Please design the spacer that stands between a drone's two frame plates above each landing leg. The plates are 1.5 mm thick, with 42 mm between them. Two M4 bolts run down through upper plate, spacer and lower plate into the leg's fitting. They stand 11 mm before and behind the datum, which is the leg's centre.

When the loaded aircraft rests on one end of a skid, the leg passes up a pitching moment of 49 N m. Both plates have to share it.

On the lower plate there is flat land for 26 mm before and behind the datum, and for 10 mm to either side of the bolts' line. The plate may be slotted. The place is sheltered. We need 240 a year.

The spacer must keep the plates apart under bolt tension and turn a pitching moment into push and pull on both of them. A pair of loose tubes would do the first but not the second, so I make one block, 36 mm long, 42 mm high and 8 mm thick.

Pivoting on one end, the far bolt has a lever of 18 + 11 = 29 mm, so 49 N m gives 1.7 kN. The column round a bolt has 12 x 8 less the round hole's 16 = 80 mm² of metal, which makes 21 MPa. 6061 is ample.

The profile is laser-cut from 8 mm plate. A 12 x 32 mm window between the bolts removes metal and leaves 5 mm bars at top and bottom. The two 4.5 mm bolt holes run the full height and are drilled through the edge in a jig. A 10 mm tab on the lower edge drops into a slot in the plate, so the block stands by itself until the upper plate is on.

The part in FreeCAD (millimetres):

```python
"""Knee block, lying on its side: x runs fore and aft from the datum, y up from mid-height, and the bolts' line is at z = 4."""

import FreeCAD as App
import Part
from FreeCAD import Vector

GLUE = 0.1
CLEAR = {3: 3.4, 4: 4.5, 5: 5.5}
PLATE_T = 1.5
FORK_H = 42
TAB_LEAD = 0.7
KNEE_BLOCK, KNEE_WINDOW, KNEE_TAB = (36, 8), (12, 32), 10
LEG_SCREW_Y = 11
ALONG_Y = Vector(0, 1, 0)


def both(half):
    """A closed outline from its right half."""
    return [*half, *[(-x, y) for x, y in reversed(half)]]


def prism(points, z0, z1):
    wire = Part.makePolygon([Vector(x, y, z0) for x, y in [*points, points[0]]])
    return Part.Face(wire).extrude(Vector(0, 0, z1 - z0))


def block(x0, x1, y0, y1, z0, z1, r):
    box = Part.makeBox(x1 - x0, y1 - y0, z1 - z0, Vector(x0, y0, z0))
    upright = [e for e in box.Edges if abs(e.CenterOfMass.z - (z0 + z1) / 2) < 1e-6]
    return box.makeFillet(r, upright)


def tab(x, width, edge, way):
    """The outline of a tab with a lead-in, above (1) or below (-1) an edge."""
    tip = edge + way * (PLATE_T - GLUE)
    return [(x + u, v) for u, v in both([(width / 2, edge), (width / 2, tip - way * TAB_LEAD), (width / 2 - TAB_LEAD, tip)])]


(length, thick), (width, height) = KNEE_BLOCK, KNEE_WINDOW
spacer = block(-length / 2, length / 2, -FORK_H / 2, FORK_H / 2, 0, thick, r=1)
spacer = spacer.fuse(prism(tab(0, KNEE_TAB, -FORK_H / 2, -1), 0, thick)).removeSplitter()
spacer = spacer.cut(block(-width / 2, width / 2, -height / 2, height / 2, 0, thick, r=4))
for s in (1, -1):
    start = Vector(s * LEG_SCREW_Y, -FORK_H, thick / 2)
    spacer = spacer.cut(Part.makeCylinder(CLEAR[4] / 2, 2 * FORK_H, start, ALONG_Y))

result = spacer
Part.show(result)
```
